Two tyres a robot, 400,000 a year, give a light toy its grip on paper. Each goes on an ABS rim 15.4 mm across and 5.2 mm wide, which has a ridge round its middle, 0.35 mm high, 1.4 mm wide at the foot and 0.7 mm at the crest; the axle runs 9 mm above the paper. A tyre carries about 0.2 N, pushes with 0.06 N when it drives a turn alone, and is twisted on the spot whenever the robot turns about it, so it must stay on without cement.

Driving a turn alone asks for a friction of 0.06 / 0.2 = 0.3, which a soft TPE gives on paper and bare ABS may not. TPE is also moulded on the same machines as the hard parts and needs no curing.

The axle's height fixes the outer diameter at 18 mm on the rim. The bore is 15 mm, so the tyre is stretched by 0.4 mm, or nearly 3%, and holds the rim by its own tension. The stretch also swells the outside: moulded 18 mm across, the tyre would measure about 18.4 mm on the rim and lift the axle by nearly 0.2 mm. It is therefore moulded 17.6 mm across, which gives 18 mm on the rim. A groove inside matches the rim's ridge and takes the sideways push of a turn. Though the groove is an undercut, the tyre can be stripped off a solid core, since the material gives.

The section is 1.3 mm thick, with outer edges rounded to 0.5 mm, so that it does not catch as it twists. The tread has 36 cross grooves, 0.5 mm wide and 0.2 mm deep, which leave about 0.75 mm of material even over the ridge.

The part in FreeCAD (millimetres):

```python
"""Tyre."""

import math

import FreeCAD as App
import Part
from FreeCAD import Vector

RING_W = 0.5
TYRE_R = 8.8  # as moulded; stretched on the rim it is 9
TYRE_W = 5.2
RIM_R = 7.7
TREADS, TREAD_W, TREAD_DEPTH = 36, 0.5, 0.2
RIDGE_H, RIDGE_W, TYRE_STRETCH = 0.35, 1.4, 0.4  # the tyre is stretched on over a ridge of the rim

bore, half = RIM_R - TYRE_STRETCH / 2, TYRE_W / 2

# half section in the XZ plane, with the outer corners rounded
inset = RING_W * (1 - math.sqrt(0.5))
low_arc = Part.Arc(Vector(TYRE_R - RING_W, 0, -half), Vector(TYRE_R - inset, 0, -half + inset),
                   Vector(TYRE_R, 0, -half + RING_W))
high_arc = Part.Arc(Vector(TYRE_R, 0, half - RING_W), Vector(TYRE_R - inset, 0, half - inset),
                    Vector(TYRE_R - RING_W, 0, half))
inner = Part.makePolygon([
    Vector(TYRE_R - RING_W, 0, half),
    Vector(bore, 0, half),
    Vector(bore, 0, RIDGE_W / 2),
    Vector(bore + RIDGE_H, 0, RIDGE_W / 4),
    Vector(bore + RIDGE_H, 0, -RIDGE_W / 4),
    Vector(bore, 0, -RIDGE_W / 2),
    Vector(bore, 0, -half),
    Vector(TYRE_R - RING_W, 0, -half),
])
outer = Part.makeLine(Vector(TYRE_R, 0, -half + RING_W), Vector(TYRE_R, 0, half - RING_W))
section = Part.Face(Part.Wire([low_arc.toShape(), outer, high_arc.toShape()] + inner.Edges))
tyre = section.revolve(Vector(0, 0, 0), Vector(0, 0, 1), 360)

tread = Part.makeBox(2 * TREAD_DEPTH, TREAD_W, TYRE_W, Vector(TYRE_R - TREAD_DEPTH, -TREAD_W / 2, -half))
treads = [tread.rotated(Vector(0, 0, 0), Vector(0, 0, 1), (180 + 360 * i) / TREADS) for i in range(TREADS)]

result = tyre.cut(treads)
Part.show(result)
```
